The front of a slide table's housing is an open extruded end and needs closing; 3,000 a year.

Origin: the housing's front face, on the table's centre line and at the mounting face; y across, z up. The housing reaches from y = -25 to 47.5 and from z = 0 to 37, with stepped corners. Its largest opening, the motor's room, spans y = 6.5 to 37.5 and z = 3.5 to 33.5, with 2 mm corner radii. A cable channel widens it to y = 44.7 between z = 11.8 and 23.2. A smaller hollow lies at y = -17 to -6.8, z = 3.5 to 12.2.

A 14 mm rod slides through at y = -12, z = 24.5 and must not be touched. M2.5 threads are ready at (y, z) = (-20.5, 8.5), (43, 8.5) and (43, 28.5).

In front, the moving end plate comes within 4 mm of the housing. It spans y = ±22.5 and stays above z = 16. The table itself passes at z = 37.5. The cover carries no load beyond knocks from tooling and hands.

With only 4 mm before the end plate arrives, the cover is a flat plate 2.5 mm thick, leaving 1.5 mm. Moulding in PC-ABS gives plate, locating rim and screw seats in one shot, and the material takes knocks.

The outline follows the housing's stepped corners, with 1 degree of draft. On the back a rim 2 mm deep and 1.2 mm thick enters the motor's room with 0.4 mm of play all round. It holds the cover roughly in place until the screws go in, but it does not centre the rod hole: 0.4 mm both across and up is a shift of 0.57 mm, enough to touch the rod. The screws place the hole. Each has 0.2 mm of play around it in its 2.9 mm hole, so the rod hole can stray by about 0.22 mm.

That hole is 15 mm, which gives the 14 mm rod 0.5 mm all round. Fine dust can pass there; the cover has no seal.

The three screw seats are sunk 1 mm, with 1.5 mm of plate left under each head. The heads still stand slightly proud, but all three lie outside the end plate's outline.

The model, in CadQuery:

```python
"""End cover."""

import math

import cadquery as cq

CLEARANCE = {2: 2.2, 2.5: 2.9, 3: 3.4, 4: 4.5, 5: 5.5}
DRAFT = 1
BODY_H = 37
NEAR = -25
FAR = 47.5
CORNER = [(5, 0), (3.6, 0.9), (2.8, 3.3), (1, 3.7), (0, 4.9)]  # in from the side, in from top or underside
MOTOR_ROOM = [(6.5, 3.5, 2), (37.5, 3.5, 2), (37.5, 11.8, 1), (44.7, 11.8, 1.5), (44.7, 23.2, 1.5), (37.5, 23.2, 1), (37.5, 33.5, 2), (6.5, 33.5, 2)]  # with the cable channel
SCREW_Y, SCREW_Z, ROD_BORE = -12, 24.5, 15
FRONT_SCREWS = [(-20.5, 8.5), (43, 8.5), (43, 28.5)]
END_COVER_T = 2.5
WELL_D = 5.4


def stepped(corner=CORNER):
    """The four stepped corners of the body's section, anticlockwise from the far foot."""
    return ([(FAR - u, v) for u, v in corner], [(FAR - u, BODY_H - v) for u, v in reversed(corner)],
            [(NEAR + u, BODY_H - v) for u, v in corner], [(NEAR + u, v) for u, v in reversed(corner)])


def rounded(width, height, radius):
    """A rectangle with rounded corners."""
    return cq.Sketch().rect(width, height).vertices().fillet(radius)


(y0, z0, r), (y1, z1, _) = MOTOR_ROOM[0], MOTOR_ROOM[6]

# x = 0 lies on the body
inside = cq.Wire.makePolygon([cq.Vector(0, y, z) for y, z in sum(stepped(), [])], close=True)
outside = inside.offset2D(-END_COVER_T * math.tan(math.radians(DRAFT)), "intersection")[0]
plate = cq.Solid.makeLoft([inside, outside.translate(cq.Vector(-END_COVER_T, 0, 0))])

# a spigot locates it in the motor's room
room = cq.Workplane("YZ", origin=(0, (y0 + y1) / 2, (z0 + z1) / 2))
spigot = room.placeSketch(rounded(y1 - y0 - 0.8, z1 - z0 - 0.8, r)).extrude(2, taper=3 * DRAFT)
hollow = (
    cq.Workplane("YZ", origin=(0, (y0 + y1) / 2, (z0 + z1) / 2))
    .placeSketch(rounded(y1 - y0 - 3.2, z1 - z0 - 3.2, r - 1.2))
    .extrude(2, taper=-3 * DRAFT)
)

# the outer face, seen from outside: its x axis runs along -y
front = cq.Plane(origin=(-END_COVER_T, 0, 0), xDir=(0, -1, 0), normal=(-1, 0, 0))
cover = (
    cq.Workplane(obj=plate)
    .union(spigot.cut(hollow))
    .copyWorkplane(cq.Workplane(front))
    .pushPoints([(-SCREW_Y, SCREW_Z)])
    .hole(ROD_BORE, END_COVER_T)
    .pushPoints([(-y, z) for y, z in FRONT_SCREWS])
    .cboreHole(CLEARANCE[2.5], WELL_D, 1, END_COVER_T)
)

result = cover
```
